- Front half of the cover over a running robot's left shoulder bracket; 50 a year, silver like the skin around it.
- Datum: shoulder centre. X forward, Y outward, Z up, mm.
- Chest: ends in a round boss, Ø86, at y = −47. The cover turns against it about Y, 80° back and 160° forward.
- Bracket inside: a plate up to x = 20.5, Ø33 about X, with a cable plug just in front of it. The plate runs inward, 33 high, to an arm at y = −46 to −35 that reaches back to x = −16.5.
- Arm: a Ø63 barrel about X behind x = 14, with the arm below it; in front of x = 14 the arm stays outside Ø69. It rolls 10° in and 120° out, and must not touch the cover.
- Back half: fixed to the bracket, and meets this part at x = −4. Its 2.9 mm tapping screws come forward at (y, z) = (−41, 33) and (−41.3, −21.5).
- No load but knocks.

The cover turns against the chest, so its inner end is a circle of Ø84, 1 mm off the boss. Any other outline would show a step as the arm swings.

From there it narrows outward, and the arm's roll decides what may stay. Behind x = 15.5 everything within Ø67 of the roll axis is cut away, which leaves 2 mm round the barrel. The path of the arm is cut out below and outside. In front of that plane the arm doesn't reach the middle, so the skin within Ø66 remains there and hides bracket and plug.

This half needs no fixing of its own to the bracket. Two Ø9 bosses at the seam, with 2.3 mm pilots 8 mm deep, take the screws from the back half, and the front shows no screw at all.

Those cuts all run along X, the way a mould would open, but 50 a year don't pay for a mould. It is therefore sintered in PA12 with a 2 mm wall, and painted.

The part in build123d (millimetres):

```python
"""Left cowl front."""

import math
from bisect import bisect
from functools import cache
from itertools import accumulate
from build123d import *

LEFT = 1
WALL = 2  # printed covers
ARM_HEAD_D = 63
COWL_ROWS = [(-46, -42, 42, -42, 42, 2), (-34, -40, 41, -39, 40, 2.2), (-15, -30, 38, -35, 35, 2.6), (5, -16, 34, -32, 31, 3),
             (20, -6, 28, -24, 23, 3), (30, 4, 19, -10, 9, 2.4)]
POST_D, WELL_D, PILOT_D, POST_FLOOR, TIE_FLOOR = 9, 6.2, 2.3, 2, 2.5
COWL_SPLIT_X = -4
COWL_TIES = [(-41, 33), (-41.3, -21.5)]  # the lower one stands between the bracket and the arm's sweep
ARM_SWEEP = [(-33, 0), (-46, -70), (90, -70), (90, 88), (-16, 28)]  # y, z
SHOULDER_PLATE_X = (15.5, 20.5)
SHOULDER_ARM_Y = (-46, -35)
HUB_D = 33
X, Y, Z = Vector(1, 0, 0), Vector(0, 1, 0), Vector(0, 0, 1)
CUT, KEEP = Mode.SUBTRACT, Mode.INTERSECT
FAR = 500


def across(axis, at):
    """The sketch plane square to an axis; its coordinates are the two other axes, in the order x, y, z."""
    return {"x": Plane.YZ.offset(at), "y": Plane.XZ.offset(-at), "z": Plane.XY.offset(at)}[axis]


def polygon(corners, grow=0):
    """A sketch through corners (u, v) or (u, v, radius)."""
    with BuildSketch() as sketch:
        with BuildLine():
            Polyline(*[c[:2] for c in corners], close=True)
        make_face()
        for u, v, radius in (c for c in corners if len(c) > 2):
            fillet(sketch.vertices().sort_by_distance((u, v, 0))[0], radius)
        if grow:
            offset(amount=grow, kind=Kind.INTERSECTION)
    face = sketch.face()
    return face if face.normal_at().Z > 0 else -face


def oblong(u, v, radius=0):
    """A rectangle over the spans u and v."""
    size = abs(u[1] - u[0]), abs(v[1] - v[0])
    with BuildSketch() as sketch:
        with Locations((sum(u) / 2, sum(v) / 2)):
            RectangleRounded(*size, radius) if radius else Rectangle(*size)
    return sketch.sketch


def discs(d, *centres):
    with BuildSketch() as sketch:
        with Locations(*(centres or [(0, 0)])):
            Circle(d / 2)
    return sketch.sketch


def blend(radius, *shapes):
    """One outline from several, with a cutter's radius in its inside corners."""
    with BuildSketch() as sketch:
        for shape in shapes:
            add(shape)
        face = sketch.face()
        hollow = [v for v in sketch.vertices() if sum(face.is_inside(Vector(v) + Vector(*p)) for p in ring_of(0.4, range(5, 360, 10))) > 18]
        if hollow and radius:
            fillet(hollow, radius)
    return sketch.sketch


def both(half):
    return -half, half


def ring_of(pcd, angles):
    return [(pcd / 2 * math.cos(math.radians(a)), pcd / 2 * math.sin(math.radians(a))) for a in angles]


def pad(axis, span, sketch, mode=Mode.ADD, at=Location()):
    """Extrudes a sketch over a span along an axis."""
    way = (at * Pos({"x": X, "y": Y, "z": Z}[axis])).position - at.position
    return extrude(at * (across(axis, min(span)) * sketch), abs(span[1] - span[0]), dir=way, mode=mode)


def seat(at, axis, x_way=None, side=LEFT):
    """A place whose Z points along axis; on the right side, its mirror image."""
    flip = lambda v: Vector(Vector(v).X, side * Vector(v).Y, Vector(v).Z)
    x_way = x_way or (Y if abs(Vector(axis).X) > 0.9 else X)
    return Location(Plane(flip(at), flip(x_way), flip(axis)))


def handed(part, side):
    return part if side == LEFT else mirror(part, Plane.XZ)


def main_solid(builder):
    """Drops the offcuts that trimming leaves."""
    return builder.solids().sort_by(SortBy.VOLUME)[-1]


def section(u0, u1, v0, v1, front, back):
    """A rounded outline over two spans, with a fullness for each half."""
    u, v, edges = (u0 + u1) / 2, (v0 + v1) / 2, []
    for deep, power in ((u1 - u, front), (u0 - u, back)):
        turns = [k * math.pi / 400 for k in range(401)]
        fine = [Vector(u + deep * (math.sin(t) ** (2 / power) if 0 < k < 400 else 0), v + (v1 - v) * math.copysign(abs(math.cos(t)) ** (2 / power), math.cos(t)))
                for k, t in enumerate(turns)]
        run = [0, *accumulate((b - a).length for a, b in zip(fine, fine[1:]))]
        spots = [(bisect(run, s := run[-1] * k / 12) - 1, s) for k in range(1, 12)]
        points = [fine[0], *(fine[i] + (fine[i + 1] - fine[i]) * ((s - run[i]) / (run[i + 1] - run[i])) for i, s in spots), fine[-1]]
        ways = [Vector(math.copysign(run[-1] / 12, way * deep), 0) for way in (1, -1)]
        edges.append(Edge.make_spline(points, ways, parameters=list(range(13)), scale=False))
    return Wire(edges)


def even(rows, count=22):
    """Rows at even steps, on curves that pass through the given ones and never overshoot them."""
    steps = [math.hypot(b[0] - a[0], max(abs(v - u) for u, v in zip(a[1:5], b[1:5]))) for a, b in zip(rows, rows[1:])]
    rates = [[(v - u) / h for u, v in zip(a, b)] for a, b, h in zip(rows, rows[1:], steps)]
    slopes = [rates[0], *([2 * p * q / (p + q) if p * q > 0 else 0 for p, q in zip(a, b)] for a, b in zip(rates, rates[1:])), rates[-1]]
    for i in range(count):
        s, k = i * sum(steps) / (count - 1), 0
        while k < len(steps) - 1 and s > steps[k]:
            s, k = s - steps[k], k + 1
        t, h = s / steps[k], steps[k]
        yield [(1 + 2 * t) * (1 - t) ** 2 * a + t * (1 - t) ** 2 * h * p + t * t * (3 - 2 * t) * b + t * t * (t - 1) * h * q
               for a, b, p, q in zip(rows[k], rows[k + 1], slopes[k], slopes[k + 1])]


@cache
def lofted(rows, wall, axis):
    rows = list(even([(*r[:5], *(r[5] if isinstance(r[5], tuple) else (r[5], r[5]))) for r in rows]))
    wires = []
    for k, row in enumerate(rows):
        a, b = rows[max(k - 1, 0)], rows[min(k + 1, len(rows) - 1)]
        spans = [row[i] + wall * math.hypot(1, (b[i] - a[i]) / (b[0] - a[0])) * (1 if i % 2 else -1) for i in range(1, 5)]
        past = 0.5 * bool(wall) * ((k == len(rows) - 1) - (k == 0))
        if min(spans[1] - spans[0], spans[3] - spans[2]) > 4:
            wires.append(across(axis, row[0] + past) * section(*spans, *row[5:]))
    return Solid.make_loft(wires)


def body(rows, wall=0, axis="z"):
    """A smooth solid through rows; with wall, the room inside it, which runs out at open ends and stops short of domed ones."""
    return lofted(tuple(rows), wall, axis)


def bore(places, d, depth, above=0, mode=CUT):
    with Locations(*[place * Pos(0, 0, above) for place in places]):
        Cylinder(d / 2, depth + above, align=(Align.CENTER, Align.CENTER, Align.MAX), mode=mode)


def ties(x, centres):
    return [seat((x, y, z), -X) for y, z in centres]


def raised(places, by):
    return [place * Pos(0, 0, by) for place in places]


def hollow(form, posts=(), seam_ties=(), wall=WALL, reach=70):
    """A cover from its form: the room is left out, but for posts and tie bosses, and these are bored from outside."""
    with BuildPart() as room:
        add(form(wall))
        if posts:
            bore(posts, POST_D, 0, reach)
        if seam_ties:
            bore(seam_ties, POST_D, reach, reach)
    with BuildPart() as shell:
        add(form(0))
        add(room.part, mode=CUT)
        if posts or seam_ties:
            bore(raised(posts, POST_FLOOR) + raised(seam_ties, TIE_FLOOR), WELL_D, 0, reach)
            bore([*posts, *seam_ties], 3.4, 0, TIE_FLOOR)
        if seam_ties:
            bore(seam_ties, PILOT_D, 8)
    return shell.part


def cut_from(shell, axis, span):
    """The part of a cover that lies in a span along an axis."""
    with BuildPart() as part:
        add(shell)
        pad(axis, span, oblong(both(FAR), both(FAR)), KEEP)
    return main_solid(part)


COWL_POSTS = [seat((-HUB_D / 2, sum(SHOULDER_ARM_Y) / 2, way * 10), -X) for way in (1, -1)]


@cache
def cowl_shell():
    face = SHOULDER_PLATE_X[0]
    with BuildPart() as swept:
        pad("x", both(FAR), polygon(ARM_SWEEP))
        pad("x", (face, FAR), blend(0, discs(ARM_HEAD_D + 3), oblong((-FAR, 0), (0, FAR))), CUT)
        pad("x", (-FAR, face), discs(ARM_HEAD_D + 4))
    with BuildPart() as shell:
        add(hollow(lambda wall: body(COWL_ROWS, wall, "y"), COWL_POSTS, ties(COWL_SPLIT_X, COWL_TIES)))
        add(swept.part, mode=CUT)
    return shell.part


def make_cowl_front(side):
    return handed(cut_from(cowl_shell(), "x", (COWL_SPLIT_X, FAR)), side)


result = make_cowl_front(*(LEFT,))
```
